Two hydraulic cylinders raise a scissor lift table. Their feet push on a beam between the two lower outer arms, and this is that beam.

- The arms' inner faces are 100 mm deep and 730 mm apart. Their long edges are rounded with 12 mm, so the middle 76 mm are flat. The beam ends on them and stays within their depth.
- The cylinders stand 210 mm to each side of the middle, on a cross shaft. Four lugs, 176.5 and 243.5 mm from the middle, carry the shaft and bring the push to the beam.
- Measured along the arm from the shaft's axis toward the arm's roller end, the cylinder feet reach 35 mm and the roller pins' heads begin at 162 mm. The beam lies between them.
- At lift-off each cylinder pushes with 38.5 kN, about 12° off the arm's length. This comes 100,000 times in ten years. With 1500 kg on the deck it is 53 kN, and nothing may set.
- Dry indoor use; 300 tables a year, one beam each.

Each push acts 155 mm from an arm, so the beam's middle bends with 38.5 × 0.155 = 6 kN m. The lugs also pull it round, as the shaft stands in front of it. A closed section resists both, and a stock tube sawn square needs no fabrication.

I use 120 × 80 × 8 mm in S355, 730 mm long. The push runs nearly along the arm, so the 120 mm side lies that way. With the push 12° off, the stress is at most 5800 / 83 + 1300 / 65 = 90 N/mm² (N m over cm³). Turned on its other side, the same tube would have up to 105. The low figure matters because welded lugs see it at every lift. With 53 kN it rises to about 124 N/mm², far below the yield of 355.

The 120 mm fit between the cylinder feet and the pin heads, and the 80 mm stay within the arm's depth. The weld goes all round, but two places are tight. The beam lies from 38 to 158 mm from the shaft's axis, so beside the pin heads the weld may be only 4 mm wide, or the pins won't seat. And it sits 3 mm below the arm's middle, so its lower edge stands 5 mm past the flat. There the weld must bridge a gap of 12 − √(12² − 5²) = 1.1 mm.

A 4 mm vent in the middle of the underside lets air out while the ends are welded shut.

The part in FreeCAD (millimetres):

```python
"""Foot beam."""

import FreeCAD as App
import Part
from FreeCAD import Vector

WELD_VENT = 4  # in each tube that is welded shut
ARM_W = 50
OUTER_Y = 390
OUTER_SPAN = 2 * OUTER_Y - ARM_W
FOOT_BEAM = (120, 80, 8)


def rounded_bar(wide, high, radius, length):
    """A solid bar along y, centred on the origin, with its long edges rounded."""
    bar = Part.makeBox(wide, length, high, Vector(-wide / 2, -length / 2, -high / 2))
    long_edges = [
        e for e in bar.Edges
        if abs(e.Vertexes[0].Point.y - e.Vertexes[-1].Point.y) > length / 2
    ]
    return bar.makeFillet(radius, long_edges)


def box_tube(size, length):
    """A sawn hollow section along y."""
    wide, high, wall = size
    outer = rounded_bar(wide, high, 2 * wall, length)
    inner = rounded_bar(wide - 2 * wall, high - 2 * wall, wall, length)
    return outer.cut(inner)


size = FOOT_BEAM
length = OUTER_SPAN

_, high, wall = size
tube = box_tube(size, length)
vent = Part.makeCylinder(WELD_VENT / 2, 2 * wall, Vector(0, 0, -high / 2 - wall / 2))

result = tube.cut(vent)
Part.show(result)
```
